- Joins a robot's elbow joint to its forearm, at a right angle, and leads four wires round the bend.
- Datum: the crossing of the joint's axis (z) and the forearm's axis (x).
- Joint side: flange face at z = 53.5 mm, 116 mm across, with a 94 mm spigot 7 mm long. Ten M4 screws on a 103 mm circle, at 30°, 60°, 90°, 120° and 150° to either side of x.
- A radial M3 screw at 0°, 4 mm from that face, enters a slot in the spigot and sets the angle.
- Forearm side: aluminium tube, 75 mm outside, end at x = 62 mm, bored 71 mm for 21 mm. An M4 cross screw sits 10 mm inside its end, on the side away from the joint.
- Load: 246 Nm bending in an emergency stop, 20 Nm torsion while holding.
- Kitchen air; 3,000 a year.

The piece is a hollow bend that shrinks from 116 to 75 mm. Inside, it widens to about 96 mm behind a 90 mm mouth, so a steel core could not be drawn out. It is sand-cast in A356 on a core that breaks out, parted in the plane of the bend, and painted.

The wall follows the work: 12 to 13 mm at the joint, where the M4 threads need metal, and about 5 mm round the bend. Both end faces are cast with 3 mm of stock and milled. The joint's end is bored 94 mm, 8 mm deep, for the spigot.

At the forearm a spigot of 70.8 mm, 20 mm long, is bonded into the tube with 0.1 mm of glue all round. Bored to 60 mm, and about 62 mm wide inside at its root, it is the weakest section: 246 Nm / 14,000 mm³ = 18 MPa, which is low for this alloy.

The part in build123d (millimetres):

```python
"""Passive elbow."""

from functools import cache
from math import cos, hypot, radians, sin
from build123d import *

WRIST_OFFSET = 109.15
RATIO = 101
EFFICIENCY = 0.8
PITCH = {2.5: 0.45, 3: 0.5, 4: 0.7, 5: 0.8, 6: 1, 8: 1.25, 10: 1.5}
LEAD_IN = 0.4
BOND = 0.05
ALIGN_DEPTH = 4
SPOT_FACE = 6
SEAM_STEP = 0.5
SLIDE_RING_T = 0.6
SEAL_DROP = 2
CARRIER_T = 5
FRICTION_T = 0.8
STAR_Z = 3.5
STAR_T = 2
SHIM_T = 1.2
SOLENOID_SCREWS = [(4, 9), (4, -9)]
STAR_SPRING_Z = STAR_Z + STAR_T + FRICTION_T
SPACER = 12
BOARD_T = 1.6
POST = 15
COVER_T = 1
TIE_POST_Y = -7
BOARD_TOP = SPACER + BOARD_T
COVER_Z = BOARD_TOP + POST


def polar(radius, angles):
    return [(radius * cos(radians(a)), radius * sin(radians(a))) for a in angles]


def spaced(count, first=0):
    return [first + k * 360 / count for k in range(count)]


def swung(points, angle):
    c, s = cos(radians(angle)), sin(radians(angle))
    return [(x * c - y * s, x * s + y * c) for x, y in points]


class Module:
    """Sizes of a joint module. Its axis is z, with the output below and the lid above; the side port looks along +x."""

    def __init__(self, **sizes):
        self.__dict__.update(sizes)
        self.flange_top = self.flange_t - self.out
        self.lip_r = self.radius - SEAM_STEP
        self.land_r = self.lip_r + SLIDE_RING_T
        self.land_top = -self.radius - SEAM_STEP
        self.gear_foot = self.seat - self.gear_t
        self.hub_top = self.foot + 1
        self.shoulder = self.seat + self.step
        self.seal_z = self.seat - SEAL_DROP
        self.generator_top = self.seal_z - 2
        self.front_bearing = self.seal_z + self.seal_w + 1
        self.retainer_z = self.front_bearing + self.bearing_w
        self.bearing_hub = self.bearing_r + 2.5
        self.rear_bearing = self.stator_top + 1
        self.deck = self.rear_bearing + self.bearing_w + 2
        self.sleeve_top = self.deck - CARRIER_T
        self.pilot_r = self.stator_r - 1
        self.pilot_top = self.hub_top + 1.5
        self.nose_r = self.end_r - 1
        self.nose_seal_r = self.nose_r + 3
        self.nose_seal_top = self.pilot_top + self.seal_w
        self.shaft_foot = self.pilot_top + 1
        self.nose_top = self.nose_seal_top + 1
        self.tube_foot = self.hub_top - 5
        self.tube_seat = self.tube_r - 0.25
        self.shim_z = STAR_SPRING_Z + self.spring_stack
        self.circlip_z = self.shim_z + SHIM_T
        self.rated = min(round(self.amps * self.torque_constant * RATIO * EFFICIENCY), self.gear_mean)
        self.post_top = self.deck + COVER_Z + COVER_T + self.top_post
        self.bolts = polar(self.bolt_r, self.bolt_angles)
        self.gear_angles = spaced(self.gear_bolts, 180 / self.gear_bolts)
        self.gear_holes = polar(self.gear_bolt_r, self.gear_angles)
        self.hub_holes = polar(self.hub_bolt_r, self.gear_angles)
        self.carrier_holes = polar(self.carrier_bolt_r, self.carrier_angles)
        self.posts = polar(self.post_r, self.post_angles)
        self.tie_post = (self.board_r - 5, TIE_POST_Y)
        self.head_screws = [(self.disc_r + 11, 6.5), (self.disc_r + 11, -6.5)]
        self.head_holes = swung(self.head_screws, self.head_angle)
        self.pin_at = polar(self.pin_r, [self.pin_angle])[0]
        self.solenoid_holes = swung([(self.pin_r + u, v) for u, v in SOLENOID_SCREWS], self.pin_angle)

    def plus(self, ref):
        """The net on a supply plug's plus pin: the board's fuse lies between the two."""
        return "LINE" if ref == self.inlet else "+48V"

    def poles(self, ref):
        """A plug's pins for plus and minus, or for the bus's A and B."""
        return self.outlet_poles if ref == self.outlet else (1, 2)


LARGE = Module(
    name="Large", radius=58, barrel=59, wall=3, blend=8, out=68, port=68, foot=-60, rim=38, top=68, crown=7, panel=15,
    flange_t=3, spigot=47, bolt=4, bolt_r=51.5, bolt_length=12, washer_r=4, washer_t=0.8, keyhole=8.6, twist=12,
    bolt_angles=[s * a for s in (1, -1) for a in (30, 60, 90, 120, 150)],
    post_r=50, post_angles=spaced(4, 45), top_post=SPACER, rib_angles=[90, 120, 180, 240, 270],
    gear_size=25, gear_r=55, gear_t=22, seat=-27, gear_bolt_r=51, gear_bolts=12, gear_screw=35, race_r=45, spline_r=31, o_rings=(93, 67),
    hub_r=42.5, hub_bolt_r=38.5, hub_screw=16, floor=4, step=3, seal_r=16, seal_w=4, window=(18, -14, 42, 17), port_floor=27,
    stator_r=42.5, stator_bore=27.5, stator_foot=-20, stator_top=9, rotor_foot=-12, rotor_top=8, sleeve_r=46,
    bearing="6805", shaft_r=12.5, bearing_r=18.5, bearing_w=7, ring_r=14.4, end_r=11, shaft_bore=8, tube_r=7.5, tube_bore=6,
    carrier_r=54.5, carrier_bolt_r=50.5, carrier_angles=[30, 150, 210, 330], notch=(10, 35), board_r=54, board_notch=45.5,
    pin_r=33, pin_angle=270, star_arms=6, groove_r=10.5, clip_t=1.2, disc_r=25.5, head_angle=180, sensor_angle=90,
    springs=2, spring_t=0.5, spring_r=17.3, spring_stack=1.4, shim_r=15, mouth=1.5, key_depth=1,
    retainer_r=19.5, retainer_w=3.25, retainer_t=1.5, preload=60, bundle=3.5, tie_z=12,
    plugs=dict(J1=(46.5, 19), J2=(48, 30.5), J3=(39.5, 0), J4=(47.5, -21), J5=(37, -24), J6=(47, 250)),
    inlet="J2", outlet="J1", outlet_poles=(2, 1), fuse=6.3, gauge="1.0 mm2", amps=10.5, gear_mean=108, peak=150, torque_constant=0.127,
    grams=dict(ring=560, output=430, generator=130, stator=510, rotor=210))
SMALL = Module(
    name="Small", radius=37.5, barrel=38, wall=2.5, blend=8, out=47.15, port=47.5, foot=-40, rim=25, top=55, crown=7, panel=10,
    flange_t=2.65, spigot=28.5, bolt=3, bolt_r=32.5, bolt_length=10, washer_r=3, washer_t=0.5, keyhole=6.8, twist=16,
    bolt_angles=spaced(8, 22.5),
    post_r=29, post_angles=spaced(3, 60), top_post=6, rib_angles=[45, 135, 180, 270],
    gear_size=14, gear_r=35, gear_t=15, seat=-20, gear_bolt_r=32, gear_bolts=8, gear_screw=25, race_r=27.5, spline_r=17.5, o_rings=(57, 37.5),
    hub_r=25, hub_bolt_r=22, hub_screw=12, floor=3.5, step=2.5, seal_r=11.5, seal_w=3, window=(12, -10, 26, 10), port_floor=24,
    stator_r=26, stator_bore=16, stator_foot=-15, stator_top=3, rotor_foot=-8.5, rotor_top=2, sleeve_r=29,
    bearing="6803", shaft_r=8.5, bearing_r=13, bearing_w=5, ring_r=9.95, end_r=7.5, shaft_bore=5.25, tube_r=5, tube_bore=4,
    carrier_r=34.3, carrier_bolt_r=31, carrier_angles=[90, 225, 315], notch=(10, 20), board_r=33, board_notch=25,
    pin_r=22, pin_angle=263, star_arms=4, groove_r=7.15, clip_t=1, disc_r=16, head_angle=144, sensor_angle=205,
    springs=1, spring_t=0.8, spring_r=11.3, spring_stack=0.8, shim_r=11, mouth=LEAD_IN, key_depth=0.7,
    retainer_r=13.6, retainer_w=2.2, retainer_t=1.2, preload=30, bundle=2.5, tie_z=8,
    plugs=dict(J1=(26.5, 80), J2=(26.5, 104), J3=(26.5, 37), J4=(27, -30), J5=(27, -44.5), J6=(27, 235)),
    inlet="J1", outlet="J2", outlet_poles=(1, 2), fuse=3.15, gauge="AWG22", amps=1.4, gear_mean=11, peak=28, torque_constant=0.10,
    grams=dict(ring=205, output=170, generator=35, stator=140, rotor=35))
FORE_R = SMALL.radius
FORE_SLEEVE = 20
FORE_SEAT = 35.5
CROSS_SCREW_Z = 10
ELBOW_FACE = LARGE.port - WRIST_OFFSET + SMALL.out + SMALL.port
ELBOW_END, ELBOW_BORE_DEPTH, ELBOW_CORE_D, SAND_STOCK = 62, 8, 60, 3
ELBOW_ROWS = [((-58, ELBOW_FACE + SAND_STOCK), (58, ELBOW_FACE + SAND_STOCK), 13), ((-56, 38), (58, 51), 12), ((-47, 15), (58, 46.5), 7), ((-29, -7), (58.3, 42.5), 5),
              ((-1, -25), (59, 39.7), 5), ((31, -35), (60.2, 38), 5.5), ((ELBOW_END + SAND_STOCK, -FORE_R), (ELBOW_END + SAND_STOCK, FORE_R), 7)]


def broken(corners):
    """A lathe profile of (r, z) points; a third number breaks that corner by so much."""
    points = []
    for k, (r, z, *edge) in enumerate(corners):
        if not edge:
            points.append((r, z))
            continue
        for other in (corners[k - 1], corners[(k + 1) % len(corners)]):
            share = edge[0] / hypot(other[0] - r, other[1] - z)
            points.append((r + (other[0] - r) * share, z + (other[1] - z) * share))
    return points


def spin(corners, mode=Mode.ADD, on=Plane.XY):
    """Revolves a lathe profile about the normal of a plane."""
    with BuildSketch(Plane(on.origin, on.x_dir, -on.y_dir)) as profile:
        Polygon(*broken(corners), align=None)
    revolve(profile.sketch.faces(), Axis(on.origin, on.z_dir), mode=mode)


def level(z, way=1):
    """The plane at height z, seen from above (1) or from below (-1)."""
    return Plane((0, 0, z), (1, 0, 0), (0, 0, way))


def radial(radius, z, angle=0):
    """The plane that touches a cylinder about z, seen from outside."""
    (x, y), = polar(1, [angle])
    return Plane((radius * x, radius * y, z), (0, 0, 1), (x, y, 0))


def drill(face, points, d, depth):
    with Locations(face), Locations(*points):
        Cylinder(d / 2, depth, align=(Align.CENTER, Align.CENTER, Align.MAX), mode=Mode.SUBTRACT)


def tap_drill(d):
    return round((d - PITCH[d]) * 20) / 20 if d < 3 else round(d - PITCH[d] + 0.01, 1)


def tap(face, points, d, depth):
    """Blind threads, drilled two pitches deeper."""
    drill(face, points, d, depth)
    drill(face, points, tap_drill(d), depth + 2 * PITCH[d])


def port_holes(j, face):
    """The female side of a module coupling: its ring of threads and the radial alignment screw."""
    tap(face, j.bolts, j.bolt, j.bolt_length - 2)
    side = Plane(face.location * radial(j.radius - 1, -ALIGN_DEPTH).location)
    drill(side.offset(4), [(0, 0)], SPOT_FACE, 4)
    drill(side, [(0, 0)], 3, j.radius - j.spigot)


def port_plane(x):
    return Plane((x, 0, 0), (0, 0, 1), (1, 0, 0))


@cache
def elbow_bend(hollow):
    """The bend from the elbow's output to the forearm tube, or the room in it; both ends are over length."""
    with BuildPart() as bend:
        for (x0, z0), (x1, z1), wall in ELBOW_ROWS:
            back, throat = Vector(x0, 0, z0), Vector(x1, 0, z1)
            across = (throat - back).normalized()
            with BuildSketch(Plane((back + throat) / 2, across, Vector(0, 1, 0).cross(across))):
                with BuildLine():
                    for start in spaced(4, 45):
                        CenterArc((0, 0), (throat - back).length / 2 - wall * hollow, start, 90)
                make_face()
        loft()
    return bend.part


with BuildPart() as elbow:
    add(elbow_bend(False))
    split(bisect_by=level(ELBOW_FACE), keep=Keep.BOTTOM)
    split(bisect_by=port_plane(ELBOW_END), keep=Keep.BOTTOM)
    # The spigot is bonded into the forearm tube
    spin([(0, 0), (FORE_SEAT - 2 * BOND, 0), (FORE_SEAT - 2 * BOND, FORE_SLEEVE, LEAD_IN), (0, FORE_SLEEVE)], on=port_plane(ELBOW_END))
    drill(level(ELBOW_FACE), [(0, 0)], 2 * LARGE.spigot, ELBOW_BORE_DEPTH)
    add(elbow_bend(True), mode=Mode.SUBTRACT)
    drill(port_plane(ELBOW_END + FORE_SLEEVE), [(0, 0)], ELBOW_CORE_D, FORE_SLEEVE)
    drill(level(-FORE_SEAT, -1), [(ELBOW_END + CROSS_SCREW_Z, 0)], 4, 8)
    port_holes(LARGE, level(ELBOW_FACE))

result = elbow.part
```
